- Seals a low-voltage porcelain bushing against the steel cover of a sealed oil tank.
- Datum: the axis of the cover's 28 mm hole, cover top at z = 0.
- The porcelain's foot is 58 mm across, with its edge rounded 2 mm, which leaves a flat seat 54 mm across. Clamped, it stands 4 mm above the cover.
- A 26 mm spigot on the porcelain passes down through the gasket and the hole.
- The stud clamps the stack with about 5 kN. The seat is glazed, not ground.
- Nitrogen and oil vapour inside, −31 to +27 kPa; rain and sun outside, from −25 °C.
- 6,000 a year.

Unground porcelain needs a soft, fairly thick seal that can follow its unevenness. I take 5 mm NBR sheet, which stands oil. In the 4 mm gap it is squeezed by 1 mm, or 20%.

The bore is 27 mm, so the 26 mm spigot centres the ring with 0.5 mm to spare all round. The outside is 52 mm, 3 mm inside the porcelain's edge all round, to leave the ring room to spread. Rubber keeps its volume: at 4 mm, with its bore closed on the spigot, the ring spreads to √(26² + 5/4 × (52² − 27²)) = 56 mm, and stays under the porcelain. A 57 mm ring, just inside the edge until it is clamped, would spread to √(26² + 5/4 × (57² − 27²)) = 62 mm. It would then stand out 2 mm all round in the sun and rain, which in time crack NBR.

Clamped, the ring fills the flat seat from the cover's 28 mm hole to the 54 mm edge, a face of π/4 × (54² − 28²) = 1,670 mm². Under 5 kN the pressure is 3.0 MPa, far above the 0.027 MPa it has to hold. Whether 5 kN gives exactly 4 mm depends on the hardness of the rubber, and has to be tested.

A plain flat ring can be cut on a steel-rule die, with no mould.

The part in CadQuery (millimetres):

```python
"""LV gasket, drawn at its free thickness with its middle on z = 0; clamped, its middle lies 2 mm above the cover's top."""

import cadquery as cq

SQUEEZE = 0.18
LV_HOLE = 28  # tank hole for a 1 kV 250 A bushing
LV_BASE_R = 29
BASE_GAP = 4


def free(gap):
    """Thickness of the flat seal that is squeezed into this gap."""
    return round(gap / (1 - SQUEEZE) * 2) / 2


outer_d = 2 * LV_BASE_R - 6  # clamped, it spreads by 4 and stays under the porcelain
inner_d = LV_HOLE - 1
gap = BASE_GAP

result = (
    cq.Workplane("XY")
    .circle(outer_d / 2)
    .circle(inner_d / 2)
    .extrude(free(gap) / 2, both=True)
)
```
